- Fills a long slit in a painted steel cabinet wall with a grey line, seen from outside.
- The slit is 676 mm long and 9 mm high, in 1.5 mm sheet; its middle is 25 mm above the wall's lower edge.
- The strip sits behind the wall. Nothing that holds it may show.
- A doubling frame begins 44 mm above the slit's middle on the inside.
- No load but a finger's push. Dry halls, 15 to 35 °C.
- 60 a year.

A flat strip of 2 mm grey acrylic does this: the colour goes right through, so it needs no paint, and the laser cuts it to shape without a tool.

It laps the slit by 6 mm all round, so it is 688 x 21 mm. That leaves a border for 0.5 mm double-sided foam tape behind the wall, out of sight, and stays well clear of both the wall's edge and the doubling frame.

Screws would hold the acrylic too firmly. Over 20 °C it grows more than the steel by 688 x 0.000058 x 20 = 0.8 mm, or 0.4 mm at each end, which the foam takes up in shear.

CAD program (FreeCAD, mm):

```python
"""Side trim strip."""

import FreeCAD as App
import Part
from FreeCAD import Vector

TRIM_H = 9
SIDE_TRIM_L = 676
TRIM_T = 2
TRIM_LAP = 6


def rounded(length, width, r, t):
    """A plate centred on the origin in X and Y, with its upright edges rounded."""
    plate = Part.makeBox(length, width, t, Vector(-length / 2, -width / 2, 0))
    corners = [e for e in plate.Edges if abs(e.CenterOfMass.z - t / 2) < 1e-6]
    return plate.makeFillet(r, corners)


length = SIDE_TRIM_L
length = length + 2 * TRIM_LAP
width = TRIM_H + 2 * TRIM_LAP
t = TRIM_T
r = 2

result = rounded(length, width, r, t)
Part.show(result)
```
